When a chuck key is turned hard, bevel teeth push the key's pinion outward; this small piece keeps it in the chuck. Heights are from the chuck's back face. The pinion's axis lies radially at height 19 in a 22 mm bore. Its 15 mm neck is 4.1 long, centred at radius 32.05, between shoulders 21.95 across.

The piece enters from the back, 9.7 mm to the side of the pinion's axis, in a 4 mm hole 33.5 deep whose first 9 mm is tapped M5. A flange later covers the back face, so nothing may stand proud. The outward thrust reaches 1.06 kN, and the pinion must still turn freely. It must come out for repairs. Three go into each chuck, 3,000 a year.

The piece is a beam across the pinion's bore. At 9.7 mm from the axis the bore is 10.4 mm wide. Spread over that span, 1.06 kN bends the pin with 1,060 × 10.4 / 8 = 1,380 N mm. On a 3.9 mm pin that gives about 237 MPa, and shear on two sections is 44 MPa. Hardened 42CrMo4 carries this with a good margin and resists the shoulder's rubbing.

It is turned from bar in one piece with its own M5 thread, 7 mm long, so it needs no separate plug. A slot 1.4 deep takes a screwdriver. Seated 0.5 mm below the back face, it leaves the flange free to lie flat.

At 31 mm long, it reaches 7 mm into the body beyond the bore and is supported on both sides. The 3.9 mm diameter leaves 0.2 mm in the neck's length and 0.25 mm to its surface, so the pinion turns freely.

The part in CadQuery (millimetres):

```python
"""Pinion pin. Crosses the pinion's neck and bears in the body on both sides of the bore.

z = 0 at the slotted end, which sits 0.5 inside the chuck's back face; z runs into the chuck.
"""

import cadquery as cq

edge = 0.5  # chamfer at the slotted end
pin_d = 4
pin_screw = 5
pin_length = 31
pin_thread = 7
pin_slot = (1, 1.4)
pin_section = [(0, pin_length), (pin_d / 2 - 0.35, pin_length), (pin_d / 2 - 0.05, pin_length - 0.3),
               (pin_d / 2 - 0.05, pin_thread + 0.55), (pin_screw / 2, pin_thread), (pin_screw / 2, edge), (pin_screw / 2 - edge, 0), (0, 0)]

pin = cq.Workplane("XZ").polyline(pin_section).close().revolve(360, (0, 0), (0, 1))
slot = cq.Workplane("XY").box(2 * pin_screw, *pin_slot, centered=(True, True, False))

result = pin.cut(slot)
```
